Locking a door latch means shifting a steel coupling pin sideways, and this piece carries it from the lock lever. The pin has a plain 4.4 mm shank below and a knurled 6.6 mm head, which must be held firmly in the piece. The lock lever, 1.9 mm thick, has a 4.6 mm hole centred 19 mm along x and −4 mm along y from the pin. The piece must pivot freely there while the lever's 24° swing moves it by some 6.6 mm. Between the top of the lever and a steel cover there are 2.9 mm. If the pin sticks while someone forces the lock button, the link sees about 80 N. It works in grease; 300,000 are needed a year.

The link slides between lever and cover and turns in a hole, under a small load, so acetal suits it: it runs well on steel and nylon and needs no bushing. It is a flat moulding 2.5 mm thick, which leaves 0.4 mm of play in all.

At one end a moulded peg, 4.4 mm across and 1.9 mm long, drops into the lever's hole. The cover keeps it from climbing out, so no clip or rivet is needed. At the other end a 6.52 mm hole takes the pin's knurled head with 0.08 mm of interference. The hole goes right through, giving the head the full 2.5 mm of grip.

Beside the hole the thinnest wall is about 0.9 mm. Both walls together have about 6 mm² of section, so 80 N makes about 13 MPa. The edge also has two short tabs. The mould parts under the flat web.

The part in CadQuery (millimetres):

```python
"""Lock link."""

import math

import cadquery as cq

gauge = 1.9
play = 0.2
rim_z = 26
hat_z = 33.1
opening_z = rim_z + play
lock_z = opening_z + gauge + play
link_z = lock_z + gauge + play
coupling_at = cq.Vector(12, -10)
coupling_d = 4.4
link_at = cq.Vector(31, -14)


def outline(*corners):
    """A closed wire through corners (x, y, radius)."""
    points = [cq.Vector(x, y) for x, y, _ in corners]
    wire = cq.Workplane("XY")
    end = None
    for i, (_, _, radius) in enumerate(corners):
        corner = points[i]
        back = (points[i - 1] - corner).normalized()
        ahead = (points[(i + 1) % len(points)] - corner).normalized()
        half = back.getAngle(ahead) / 2
        setback = radius / math.tan(half)
        start = corner + back * setback
        middle = corner + (back + ahead).normalized() * (radius / math.sin(half) - radius)
        if end is None:
            wire = wire.moveTo(start.x, start.y)
        elif (start - end).Length > 0.02:  # the two arcs of the round end meet without a straight
            wire = wire.lineTo(start.x, start.y)
        end = corner + ahead * setback
        wire = wire.threePointArc((middle.x, middle.y), (end.x, end.y))
    return wire.close()


def drafted(at, d, z0, z1, angle=0.7):
    """A moulded pin that narrows from z0 to z1; a negative angle widens it."""
    height = abs(z1 - z0)
    return cq.Solid.makeCone(
        d / 2,
        d / 2 - height * math.tan(math.radians(angle)),
        height,
        cq.Vector(at.x, at.y, z0),
        cq.Vector(0, 0, z1 - z0),
    )


link_t = hat_z - link_z - play
coupling_head_d = 6.6

span = link_at - coupling_at
fingers = [(11.5, -5.5, 1), (11.5, -8.5, 1.5), (7, -8.5, 1.5), (7, -5, 0.8), (5.2, -5, 0.8), (5.2, -8, 1.5), (1.5, -8, 1.5), (1.5, -4.8, 1)]
link = (
    outline((-4.8, -4.8, 4.5), (-4.8, 5.6, 4.5), (span.x + 3, span.y + 2.2, 2.5), (span.x + 3, span.y - 3.2, 2.7), *fingers)
    .extrude(link_t)
    .faces(">Z")
    .workplane(origin=(0, 0, 0))
    .hole(coupling_head_d - 0.08)
    .union(cq.Workplane(obj=drafted(span, coupling_d, 0, -gauge)))
)

result = link
```
